Please design the plate on which a robot's pedestal stands. The datum is the centre of its upper face. An eight-sided steel tube with an 8 mm wall stands there: 620 mm across the flats, with each corner cut off 130 mm along both sides. The floor anchors are up to 30 mm thick and stand at x, y = ±365 mm; customers place them within 4 mm. Pedestal and robot weigh about 760 kg. In a hard stop the robot tips the pedestal with about 6 kN m, which can pull 6 kN on one anchor. Any give here is magnified at the tool, so stiffness counts. People will handle the plate and walk past it, and coolant drips on it. It must stay within 1,250 mm square. We need 300 a year.

The anchors lie outside the tube, so each corner works as a short cantilever. From the tube's corner face to the anchor is 516 - 346 = 170 mm. The plate is about 510 mm wide along that face. At 25 mm thick, 6 kN gives 6,000 × 170 / 53,100 = 19 MPa.

Strength would allow less, but stiffness settles it: the corner gives roughly 0.1 mm, and half the thickness would give eight times that.

S235 welds well to the tube, and flame cutting suits a plain outline this thick. The plate is 850 mm square, which leaves 60 mm from each hole's centre to the edge, and its corners are rounded to 60 mm. The 40 mm holes leave 5 mm round a 30 mm anchor. A 320 mm window in the middle, inside the tube, saves 16 kg. The upper outer edges and the anchor holes get a 1.5 mm chamfer, since hands meet them. Bare S235 would rust under the coolant, so the plate is painted once the tube is welded on.

CAD program (build123d, mm):

```python
"""Floor plate. The origin is the centre of its underside; the brief's datum, on the upper face, lies at z = 25."""

import math
from build123d import *

UP = (0, 0, 1)
FLOOR_W = 850
FLOOR_T = 25
PEDESTAL_EDGE = 1.5  # the chamfer on the flame-cut edges that a hand meets
FLOOR_HOLES, FLOOR_HOLE_D, FLOOR_WINDOW_D = [(x * 365, y * 365) for x in (-1, 1) for y in (-1, 1)], 40, 320


def outer_edges(face, window_d):
    """The edges of a plate's face but for its middle hole, which no hand reaches."""
    return face.edges().filter_by(lambda edge: math.hypot(*tuple(edge @ 0)[:2]) > window_d / 2 + 1)


def floor_outline():
    with BuildSketch() as plate:
        RectangleRounded(FLOOR_W, FLOOR_W, 60)
        Circle(FLOOR_WINDOW_D / 2, mode=Mode.SUBTRACT)
        with Locations(*FLOOR_HOLES):
            Circle(FLOOR_HOLE_D / 2, mode=Mode.SUBTRACT)
    return plate.face()


plan = floor_outline()
with BuildPart() as plate:
    extrude(plan, FLOOR_T, UP)
    chamfer(outer_edges(plate.faces().sort_by(Axis.Z)[-1], FLOOR_WINDOW_D), PEDESTAL_EDGE)

result = plate.part
```
